A small outdoor robot has four groups of air slots in its covers, three of them drawn on by one 40 mm fan, and each group needs a dust filter glued behind it on a flat inside wall. The groups measure 36.5 x 16 mm (one), 42.5 x 22.5 mm (two) and 38.4 x 25 mm (one), each centred on its filter except the first, which lies 1.25 mm off lengthwise, and the tightest wall is flat over a width of only 53 mm. Grit and splashes reach the slots; 100 filters a year are needed, and the person who assembles the robot should not have to sort them.

One size for all four places saves sorting, so the filter has to cover the longest group and the highest one: 42.5 and 25 mm. At 48 x 28 mm it overlaps them by 2.75 mm at the ends and 1.5 mm above and below, which is the land for the glue. It still lies flat on the 53 mm wall.

Felt 1 mm thick stops grit, lets a weak fan draw through it and takes glue at its rim. It is laser-cut, which needs no die for 100 pieces and seals the edge if the felt is synthetic. The corners have a 2 mm radius, so that they don't lift and peel.

The part in CadQuery (millimetres):

```python
"""Vent filter."""

import cadquery as cq

FILTER = (48, 28, 1)

wide, high, t = FILTER
result = (
    cq.Workplane("XY")
    .box(wide, high, t, centered=(True, True, False))
    .edges("|Z")
    .fillet(2)
)
```
